Closes a servo motor's stator; carries rear bearing, brake, encoder and power socket.
- Datum: stator joint, z = 0, rearward; shaft axis; Y up.
- Stator: 96 square with 59 wide flats; spigot Ø81.94 x 2.5; pin Ø2.5 at Y −43.3, 8 deep.
- Tie screws: four M5, R50, 60° + 90°k, heads seated at z 52.5.
- Brake: Ø60, back at z 54.5, pilot Ø34.94 x 2; three M4, R26, from 0°.
- Bearing: Ø35, z 57 to 68 with a 0.5 shim between it and the brake's pilot (chosen from 0.2 to 0.8); cap on three M3, R22, from 60°.
- Encoder support: two M3, R32.5, ±90°, z 67.5.
- Encoder housing: joint z 60, register Ø82 x 3.5; four M4, R50, 30° + 90°k; dowel Ø2.5 at Y −43.3.
- Socket: X −8.5, Y 47.3, z 15; four M3, 22.6 square.
- Two receptacles: M3, R40.3, 0°/180°, z 25.
- Earth screw M4: X 8, Y 34. Sensor leads: R34.5, 210°.
- Thrust 240 N; IP65; 20,000 yearly.

So many fixings on one piece, at this volume, call for a die casting, here in A380. The die forms the room, hub, posts and screw notches; machining finishes seats, joints and holes.

One Ø35 bore runs right through the hub. It takes the brake's pilot from the front and the bearing from behind, so the two share an axis. The hub ends at z 67.5, half a millimetre short of the bearing's rear face with the 0.5 shim and still 0.2 mm short with the thinnest, and the cap therefore clamps the ring and not the casting. The posts for the encoder support end at the same height, so one facing cut does both.

The floor behind the brake is 6 mm thick and takes its screws. A spigot of Ø81.94, 3.3 mm high, centres the encoder housing and has a groove for an O-ring.

The tie screws' heads sink into notches in the rear edge, inside the 96 mm square. Two ledges on the side walls carry the receptacles.

CAD program (build123d, mm):

```python
"""Rear shield."""

import math
from functools import cache
from build123d import *

FLANGE = 96
LOBE = 59  # width of each flat between the channels
CHANNEL_R = 8
EDGE_R = 2
SCREW_CIRCLE_R = 50  # body screws stand in the corners of the flats, like a pinwheel
TIE_ANGLE, HOUSING_ANGLE = 60, 30
DOWEL_R = 43.3
DOWEL_IN = 5
DOWEL_SEAT, DOWEL_PILOT, DOWEL_DRILLED, DOWEL_LEAD = 2.48, 2.3, 5.6, 0.2  # reamed under size
REGISTER_D, REGISTER_DEPTH = 82, 3.5
REGISTER_PLAY = 0.06  # of the turned or ground spigot in it
EARTH_PIN_D = 2.5
EARTH_PIN_LEN = 16
EARTH_PIN_ROOM = EARTH_PIN_LEN / 2 + 0.5
LEAD = 0.5  # lead-in chamfers
REAR_LEN = 60
STOCK = 0.5  # left on faces that are machined
ROOM_R = REGISTER_D / 2 - STOCK
BAY_REACH, PAD_REACH = 44, 40.7  # to the plain wall, and to a pad that takes blind holes
BAY_OPEN = 25
SHIELD_BAYS = [(BAY_OPEN, BAY_OPEN)] * 4  # left and right side, flat by flat
BOSS_R = 4.4  # round the screws that pass the room
ROOM_CORNER_R = 2.5
DOWEL_PAD = (-3, 3)
PIN_DRAFT = 2
TIE_HOLE = 5.5
REAR_DRAFT, REAR_ROOM_DRAFT = 0.7, 1.3
REAR_FLOOR, REAR_BOSS_Z = 55, 44
NOTCH_R = 5.25
TIE_NOTCH_DEPTH, TIE_NOTCH_FROM = 7.5, 15
REAR_SPIGOT_H, REAR_SPIGOT_IN_R = 3.3, 38
RING_GROOVE_D = 80.45
RING_GROOVE_W = 1.5
RING_GROOVE_Z = 0.8
REAR_BEARING = (15, 35, 11, 21.4)  # 6202
BRAKE_SEAT = REAR_FLOOR - STOCK
BRAKE_PILOT = 2  # the brake's pilot stands so far in the bearing's bore, and is the outer ring's shoulder
SHIM = (25, 34.9, 0.5)  # DIN 988, on that pilot: chosen from 0.2 to 0.8 in steps of 0.05, it sets the brake's gap
REAR_BEARING_Z = BRAKE_SEAT + BRAKE_PILOT + SHIM[2]
CAP_Z = REAR_BEARING_Z + REAR_BEARING[2]
CAP_SCREW_R, CAP_SCREWS, CAP_BOSS_D, CAP_THREAD = 22, 3, 7, 8
REAR_HUB_R, REAR_HUB_END = 21.5, CAP_Z - 0.5  # the ring stands out of the hub with any shim
POST_R, POST_D, POST_THREAD = 32.5, 7, 7  # as high as the hub, they carry the encoder's torque support
HOUSING_THREAD = 8.5
LEDGE_R, LEDGE_Z, LEDGE_W, LEDGE_DRAFT, LEDGE_THREAD = 40.3, 25, 7, 1.5, 6  # one on each side wall carries a receptacle
SENSOR_HOLE, SENSOR_HOLE_R, SENSOR_HOLE_ANGLE = 5, 34.5, 210
EARTH_AT = (8, 34)
BRAKE_D = 60
BRAKE_SCREW_R = 26
BRAKE_SCREWS = 3
BRAKE_HOLE = 4.5
SEAT_AT, SEAT_SIZE, SEAT_R = 47.3, 29, 3.5  # the milled seat, from the axis
WIRE_HOLE = 15
GROMMET_SEAT = 19
GROMMET_T = 3
POWER_Z, POWER_OFF = 15, -8.5  # on the rear shield's top
BASE_PITCH = 22.6
BASE_THREAD = 4.9
PITCH = {3: 0.5, 4: 0.7, 5: 0.8, 6: 1}  # metric coarse threads
UP = (Align.CENTER, Align.CENTER, Align.MIN)


def polar(r, angle):
    return r * math.cos(math.radians(angle)), r * math.sin(math.radians(angle))


def circle_of(r, count, start=0):
    return [polar(r, start + k * 360 / count) for k in range(count)]


def on(z, places):
    return [(x, y, z) for x, y in places]


TIE_PLACES = circle_of(SCREW_CIRCLE_R, 4, TIE_ANGLE)
HOUSING_PLACES = circle_of(SCREW_CIRCLE_R, 4, HOUSING_ANGLE)
DOWEL_AT = (0, -DOWEL_R)
BRAKE_PLACES = circle_of(BRAKE_SCREW_R, BRAKE_SCREWS)
CAP_PLACES = circle_of(CAP_SCREW_R, CAP_SCREWS, 180 / CAP_SCREWS)
POST_PLACES = circle_of(POST_R, 2, 90)
LEDGE_PLACES = circle_of(LEDGE_R, 2)
BASE_PLACES = [(a * BASE_PITCH / 2, b * BASE_PITCH / 2) for a, b in ((1, 1), (-1, 1), (-1, -1), (1, -1))]
POWER_SEAT = Plane((POWER_OFF, SEAT_AT, POWER_Z), (0, 0, 1), (0, 1, 0))  # X is the way the mouth points
FLIP = Rot(0, 180, 0)


def section(points):
    """A half section for a revolve about Z, from (r, z) or (r, z, corner radius)."""
    with BuildSketch(Plane.XZ) as profile:
        with BuildLine():
            Polyline(*[p[:2] for p in points], close=True)
        make_face()
        for radius in sorted({p[2] for p in points if len(p) == 3}):
            fillet([v for v in profile.vertices() if any(p[2:] == (radius,) and math.dist(p[:2], (v.X, v.Y)) < 1e-4 for p in points)], radius)
    return profile.sketch


def outline_of(points):
    """A flat outline from (x, y) or (x, y, corner radius)."""
    return Plane.XZ.location.inverse() * section(points)


def drafted(sketch, start, end, angle, end_r=0):
    """The sketch drawn from height start to end, narrowing by the draft angle, its far edge rounded."""
    with BuildPart() as prism:
        extrude(sketch, abs(end - start), dir=(0, 0, 1))
        draft(prism.faces().sort_by(Axis.Z)[1:-1], Plane.XY, angle)
        if end_r:
            fillet(prism.faces().sort_by(Axis.Z)[-1].edges(), end_r)
        if end < start:
            mirror(about=Plane.XY, mode=Mode.REPLACE)
    return Pos(0, 0, start) * prism.part


def tube(inner_r, outer_r, start, end):
    with BuildPart() as ring:
        revolve(section([(inner_r, start), (outer_r, start), (outer_r, end), (inner_r, end)]), Axis.Z)
    return ring.part


def core_pin(d, depth, blind=True):
    """What a tapered die pin leaves below z = 0."""
    tip = d / 2 - depth * math.tan(math.radians(PIN_DRAFT))
    with BuildPart() as pin:
        revolve(section([(0, 0), (d / 2, 0), (tip, -depth, 0.8) if blind else (tip, -depth), (0, -depth)]), Axis.Z)
    return pin.part


def drill_depth(d, thread):
    return thread + 1.6 * PITCH[d]


def point_of(d):
    return d / 2 / math.tan(math.radians(59))


def tapped_hole(d, thread, flat=False):
    """A blind metric thread below z = 0, with its countersink and the drill's point."""
    core, depth = d - PITCH[d], drill_depth(d, thread)
    with BuildPart() as hole:
        revolve(section([(0, 0), (d / 2 + 0.2, 0), (d / 2, -0.2), (d / 2, -thread), (core / 2, -thread), (core / 2, -depth),
                         (0, -depth - (0 if flat else point_of(core)))]), Axis.Z)
    return hole.part


def dowel_seat():
    """A blind, reamed hole below z = 0 with a lead-in."""
    r, pilot, depth = DOWEL_SEAT / 2, DOWEL_PILOT / 2, DOWEL_DRILLED
    with BuildPart() as hole:
        revolve(section([(0, 0), (r + DOWEL_LEAD, 0), (r, -DOWEL_LEAD), (r, -DOWEL_IN), (pilot, -DOWEL_IN), (pilot, -depth), (0, -depth - point_of(DOWEL_PILOT))]), Axis.Z)
    return hole.part


def drilled_hole(d, depth, lead=0):
    """A blind hole below z = 0, with the drill's point."""
    mouth = [(d / 2 + lead, 0), (d / 2, -lead)] if lead else [(d / 2, 0)]
    with BuildPart() as hole:
        revolve(section([(0, 0), *mouth, (d / 2, -depth), (0, -depth - point_of(d))]), Axis.Z)
    return hole.part


def earth_pin_hole():
    return drilled_hole(EARTH_PIN_D, EARTH_PIN_ROOM, DOWEL_LEAD)


def turned(corners, angle):
    c, s = polar(1, angle)
    return [(x * c - y * s, x * s + y * c, *r) for x, y, *r in corners]


def body_corners(inset=0, on_flat=()):
    """Corners of the body's section, with their radii."""
    flat, side = FLANGE / 2 - inset, LOBE / 2 - inset
    quarter = [*on_flat, (flat, side, EDGE_R - inset), (side, side, CHANNEL_R + inset), (side, flat, EDGE_R - inset)]
    return [p for k in range(4) for p in turned(quarter, 90 * k)]


def room_outline(bays, pads=(), bosses=(), inset=0, narrow=0):
    """The room in a casting. pads: (flat, (from, to), reach) of thicker wall, flat 0 on top."""
    with BuildSketch() as room:
        Circle(ROOM_R - inset)
        for flat, (left, right) in enumerate(bays):
            with Locations(Rot(0, 0, 90 * flat) * Pos((right - left) / 2, 0)):
                Rectangle(left + right - 2 * inset, BAY_REACH - inset, align=(Align.CENTER, Align.MIN))
        if bosses:
            with Locations(*bosses):
                Circle(BOSS_R + inset, mode=Mode.SUBTRACT)
        if narrow:
            Rectangle(FLANGE, narrow, mode=Mode.INTERSECT)
        for flat, (a, b), reach in pads:
            low, rise = reach - inset, BAY_REACH - reach + 1
            with Locations(Rot(0, 0, 90 * flat)):
                Polygon((a, low), (b, low), (b + rise, low + rise), (a - rise, low + rise), align=None, mode=Mode.SUBTRACT)
        fillet(room.vertices(), ROOM_CORNER_R)
    return room.sketch


def notch_corners(start, hand):
    """The notch for a screw's head in the right (hand 1) or left (-1) corner of the top flat; it meets the flat at start."""
    x, y = polar(SCREW_CIRCLE_R, TIE_ANGLE)
    dx, dy = x - start, y - FLANGE / 2
    lean = math.atan2(dy, dx) - math.asin(NOTCH_R / math.hypot(dx, dy))
    floor, out = y - NOTCH_R, FLANGE / 2 + 3
    along = lambda height: start + (height - FLANGE / 2) / math.tan(lean)
    corners = [(along(out), out), (along(floor), floor, NOTCH_R), (LOBE / 2 + 3, floor), (LOBE / 2 + 3, out)]
    return [(hand * p[0], *p[1:]) for p in corners[::hand]]


def notch(start, hand, floor, top):
    """That notch as the die forms it, opening toward the rear."""
    flare = (top - floor) * math.tan(math.radians(PIN_DRAFT))
    with BuildSketch() as mouth:
        add(outline_of(notch_corners(start, hand)))
        offset(amount=flare, kind=Kind.INTERSECTION)
    return drafted(mouth.sketch, top, floor, PIN_DRAFT, 0.8)


def register_bore():
    """The female register and the facing cut of an open end that looks toward -Z."""
    r = REGISTER_D / 2
    with BuildPart() as bore:
        revolve(section([(0, -1), (FLANGE, -1), (FLANGE, 0), (r + LEAD, 0), (r, LEAD), (r, REGISTER_DEPTH), (0, REGISTER_DEPTH)]), Axis.Z)
    return bore.part


def socket_seat():
    """The milled seat of an M23 socket: four M3 on a square of 22.6, and the hole for its wires with the grommet's seat."""
    with BuildPart() as seat:
        with BuildSketch():
            RectangleRounded(SEAT_SIZE, SEAT_SIZE, SEAT_R)
        extrude(amount=2)
        revolve(section([(0, 0), (GROMMET_SEAT / 2 + LEAD, 0), (GROMMET_SEAT / 2, -LEAD), (GROMMET_SEAT / 2, -GROMMET_T), (WIRE_HOLE / 2, -GROMMET_T), (WIRE_HOLE / 2, -11),
                         (0, -11)]), Axis.Z)
        with Locations(*BASE_PLACES):
            add(tapped_hole(3, BASE_THREAD, flat=True))
    return seat.part


SHIELD_PAD = (2, DOWEL_PAD, PAD_REACH)


@cache
def rear_shield_casting():
    top, bore_r, seat = REAR_LEN + STOCK, REAR_BEARING[1] / 2, BRAKE_SEAT - STOCK
    hub_end = REAR_HUB_END + STOCK
    pads = [(0, (-LOBE / 2, POWER_OFF + SEAT_SIZE / 2 + 1), PAD_REACH), SHIELD_PAD]
    with BuildPart() as room:
        add(drafted(room_outline(SHIELD_BAYS, pads, TIE_PLACES), -STOCK, REAR_FLOOR, REAR_ROOM_DRAFT, 1))
        for places, r in ((TIE_PLACES, 8.5), (HOUSING_PLACES, 6)):  # bosses under the notches and the threads
            with BuildPart(mode=Mode.PRIVATE) as boss:
                revolve(section([(0, REAR_BOSS_Z), (r, REAR_BOSS_Z, 1.5), (r + 0.6, top), (0, top)]), Axis.Z)
            with Locations(*places):
                add(boss.part, mode=Mode.SUBTRACT)
        revolve(section([(0, seat), (BRAKE_D / 2 - 0.5, seat), (BRAKE_D / 2 + 0.5, REAR_FLOOR), (0, REAR_FLOOR)]), Axis.Z, mode=Mode.SUBTRACT)  # the brake's seat
        half = LEDGE_W / 2 + (top - LEDGE_Z) * math.tan(math.radians(LEDGE_DRAFT))
        ledge = outline_of([(LEDGE_R - half, -half, half - 0.5), (FLANGE, -half), (FLANGE, half), (LEDGE_R - half, half, half - 0.5)])
        with PolarLocations(0, 2):
            add(drafted(ledge, top, LEDGE_Z, LEDGE_DRAFT, 0.8), mode=Mode.SUBTRACT)
        fillet([e for e in room.edges() if abs(e.center().Z - LEDGE_Z) < 0.01 and abs(e.center().X) > BAY_REACH - 1], 0.8)  # runs on along the ledges' sides
    with BuildPart() as shield:
        add(drafted(outline_of(body_corners()), -STOCK, top, REAR_DRAFT))
        add(room.part, mode=Mode.SUBTRACT)
        with PolarLocations(0, 4):
            add(notch(TIE_NOTCH_FROM, 1, REAR_LEN - TIE_NOTCH_DEPTH, top), mode=Mode.SUBTRACT)
        # spigot for the encoder housing, bearing hub with the cap's bosses, and posts for the torque support
        spigot_top = REAR_LEN + REAR_SPIGOT_H + STOCK
        revolve(section([(0, top - 1), (ROOM_R + 2.2, top - 1), (ROOM_R + 2.2, top), (ROOM_R + 1.2, top, 0.8), (ROOM_R + 1, spigot_top), (REAR_SPIGOT_IN_R + 0.3, spigot_top),
                         (REAR_SPIGOT_IN_R, top, 0.8), (REAR_HUB_R, top, 0.8), (REAR_HUB_R - 0.3, hub_end), (0, hub_end)]), Axis.Z)
        for places, r in ((POST_PLACES, POST_D / 2), (CAP_PLACES, CAP_BOSS_D / 2)):
            with BuildPart(mode=Mode.PRIVATE) as post:
                revolve(section([(0, top - 1), (r + 1.5, top - 1), (r + 1.5, top), (r + 0.3, top, 0.8), (r, hub_end), (0, hub_end)]), Axis.Z)
            with Locations(*places):
                add(post.part)
        revolve(section([(0, seat), (bore_r - 0.3, seat), (bore_r - 0.8, hub_end), (0, hub_end)]), Axis.Z, mode=Mode.SUBTRACT)
        with Locations(*on(REAR_LEN - TIE_NOTCH_DEPTH, TIE_PLACES)):
            add(core_pin(TIE_HOLE - 0.5, 17), mode=Mode.SUBTRACT)
        with Locations(*on(top, HOUSING_PLACES)):
            add(core_pin(3.1, 9), mode=Mode.SUBTRACT)
    return shield.part


bore_r, spigot_r, spigot_top = REAR_BEARING[1] / 2, (REGISTER_D - REGISTER_PLAY) / 2, REAR_LEN + REAR_SPIGOT_H
with BuildPart() as shield:
    add(rear_shield_casting())
    add(register_bore(), mode=Mode.SUBTRACT)
    # brake seat, and one bore 35 H7 for the brake's pilot and the bearing
    revolve(section([(0, BRAKE_SEAT - 1), (BRAKE_D / 2 + 1, BRAKE_SEAT - 1), (BRAKE_D / 2 + 1, BRAKE_SEAT), (bore_r + LEAD, BRAKE_SEAT), (bore_r, BRAKE_SEAT + LEAD),
                     (bore_r, REAR_HUB_END - LEAD), (bore_r + LEAD, REAR_HUB_END), (0, REAR_HUB_END)]), Axis.Z, mode=Mode.SUBTRACT)
    # rear face, spigot, and the ends of hub and posts
    revolve(section([(0, REAR_HUB_END), (REAR_SPIGOT_IN_R - 1, REAR_HUB_END), (REAR_SPIGOT_IN_R - 1, spigot_top), (spigot_r - LEAD, spigot_top), (spigot_r, spigot_top - LEAD),
                     (spigot_r, REAR_LEN), (FLANGE, REAR_LEN), (FLANGE, REAR_HUB_END + 1), (0, REAR_HUB_END + 1)]), Axis.Z, mode=Mode.SUBTRACT)
    add(tube(RING_GROOVE_D / 2, REGISTER_D / 2, REAR_LEN + RING_GROOVE_Z, REAR_LEN + RING_GROOVE_Z + RING_GROOVE_W), mode=Mode.SUBTRACT)
    with Locations(*TIE_PLACES):
        Cylinder(TIE_HOLE / 2, REAR_LEN, align=UP, mode=Mode.SUBTRACT)
    for places, d in ((BRAKE_PLACES, BRAKE_HOLE), ([polar(SENSOR_HOLE_R, SENSOR_HOLE_ANGLE)], SENSOR_HOLE), ([EARTH_AT], 4)):
        with Locations(*on(BRAKE_SEAT, places)):
            Cylinder(d / 2, REAR_LEN + 1 - BRAKE_SEAT, align=UP, mode=Mode.SUBTRACT)
    with Locations(*on(REAR_LEN, HOUSING_PLACES)):
        add(tapped_hole(4, HOUSING_THREAD), mode=Mode.SUBTRACT)
    for places, thread in ((POST_PLACES, POST_THREAD), (CAP_PLACES, CAP_THREAD)):
        with Locations(*on(REAR_HUB_END, places)):
            add(tapped_hole(3, thread), mode=Mode.SUBTRACT)
    with Locations(*[Pos(x, y, LEDGE_Z) * FLIP for x, y in LEDGE_PLACES]):
        add(tapped_hole(3, LEDGE_THREAD), mode=Mode.SUBTRACT)
    with Locations(*on(REAR_LEN, [DOWEL_AT])):
        add(dowel_seat(), mode=Mode.SUBTRACT)
    with Locations(Pos(*DOWEL_AT) * FLIP):
        add(earth_pin_hole(), mode=Mode.SUBTRACT)
    with Locations(POWER_SEAT):
        add(socket_seat(), mode=Mode.SUBTRACT)

result = shield.part
```
